Sixteen of these fingers, set in a ring, bridge a moving rod and a fixed pin, both 16 mm in diameter, and share 630 A in SF6. They sit in a cup of 44 mm bore and 39 mm depth. From its floor, the rod's plain surface ends at 5 mm and the pin's begins at 21 mm. Two 1.5 mm combs, centred at 14.5 and 24.5 mm, space the fingers in slots 2.2 mm wide with a root diameter of 24 mm. Every fifth slot holds a tungsten-copper arcing finger instead, four in all, which makes first and breaks last. Two garter springs of 4 mm cord, centred at 6.5 and 32.5 mm on a 37 mm circle, press each finger with 12 N. The pin slides out and in 1,000 times. That makes 38,400 fingers a year.

At 38,400 a year the finger should be one flat outline that a press can blank. It is cut from 2 mm half-hard copper strip, which fits the comb's 2.2 mm slots. Barrelling smooths the noses, and silver keeps the contact resistance low.

The finger is a bridge 38 mm long, just within the cup. It touches rod and pin only with round noses of 3.5 mm radius, 31 mm apart, so it can rock and still make contact at both ends. The front nose rides up onto the pin without digging in.

Two notches in the back hold the garter springs, and two in the belly straddle the combs. The comb notches have round ends, which leave 0.5 mm above the comb's root at the middle of its thickness but only 0.16 mm at its edges, so the fingers close in only slightly when the pin is gone.

Each notch leaves 7.5 mm of height. That is 15 mm² a finger, 240 mm² in all, and 2.6 A/mm².

The model, in CadQuery:

```python
"""Contact finger. Sixteen carry the current side by side, with 240 mm2 in all at their notches.

x is measured from the finger's middle, 19.5 from the cup's floor; y is the distance from the axis of rod and pin.
"""

import cadquery as cq

FINGER_L = 38
FINGER_T = 2
FINGER_NOSE_R = 3.5
FINGER_BELLY, FINGER_NOTCH, FINGER_BACK = 9, 12.5, 20  # from the axis of rod and pin
COMB_AT = 5
COMB_T = 1.5
GARTER_AT, GARTER_R, GARTER_D = 13, 18.5, 4
FIXED_D = 16


def both(point):
    return [point, (-point[0], point[1])]


heel = (FINGER_L / 2 - FINGER_NOSE_R, FIXED_D / 2 + FINGER_NOSE_R)
bridge = (
    cq.Workplane("XY")
    .polyline([
        (heel[0], FINGER_BELLY),
        (FINGER_L / 2, heel[1]),
        (FINGER_L / 2, FINGER_BACK),
        (-FINGER_L / 2, FINGER_BACK),
        (-FINGER_L / 2, heel[1]),
        (-heel[0], FINGER_BELLY),
    ])
    .close()
    .extrude(FINGER_T)
    .pushPoints(both(heel))
    .circle(FINGER_NOSE_R)
    .extrude(FINGER_T)
    .pushPoints(both((GARTER_AT, FINGER_BACK)))
    .slot2D(2 * (FINGER_BACK - GARTER_R) + GARTER_D, GARTER_D, 90)
    .cutBlind(FINGER_T)
    .pushPoints(both((COMB_AT, FINGER_BELLY)))
    .slot2D(2 * (FINGER_NOTCH - FINGER_BELLY), COMB_T + 0.5, 90)
    .cutBlind(FINGER_T)
    .edges("|Z")
    .filter(lambda e: min(abs(e.Center().y - y) for y in (FINGER_BELLY, FINGER_BACK)) < 1e-3)
    .fillet(FINGER_T / 2)
)

result = bridge
```
